Where a transformer coil stands over the lower yoke, some of its block columns come down on the yoke's stepped flank and need a packing there, 960 a year, that passes on up to 7.2 kN each in hot oil. Measured from the yoke's middle plane, the step is a level ledge of bare sheet edges from 63 to 80 mm out, bounded on the inner side by the next packet of sheets, and the coil's flat bottom ring lies 20 mm above it. The column's centre is about 70 mm out and 215 mm along the yoke from the limb's axis, and there is room along the ledge from 115 mm, where the limb begins, to 287 mm, where the ring ends.

The packing carries the column's force down to the yoke without joining the bare sheet edges, so it has to be an insulator. Laminated pressboard does this, and the piece is a plain block sawn from planed strip.

It is 20 mm high, to meet the ring. The ledge is 17 mm wide and the packing 15 mm, which leaves 1 mm to the next packet and keeps the block from overhanging the edge. The column's centre falls on this ledge, so the force goes straight down.

With the width set by the ledge, length provides the area. At 110 mm the pressure is 7,200 / (15 × 110) = 4.4 MPa. Centred 220 mm from the limb's axis, the block runs from 165 to 275 mm, clear of the limb and wholly under the ring.

The model, in build123d:

```python
"""Yoke packing. Bears a block column on the window's side."""

from build123d import *

PACKETS = ((270, 37), (250, 63), (230, 80), (215, 89), (195, 100), (175, 109), (135, 122))  # sheet width, outer face
CORE_HALF = PACKETS[0][0] / 2
YOKE_PACKING = (PACKETS[2][1] - PACKETS[1][1] - 2, 110, CORE_HALF - PACKETS[2][0] / 2)  # on the yoke's third step


def block(length, width, height, hole=0):
    with BuildPart() as p:
        with BuildSketch():
            Rectangle(length, width)
            if hole:
                Circle(hole / 2, mode=Mode.SUBTRACT)
        extrude(amount=height)
    return p.part


result = block(*YOKE_PACKING)
```
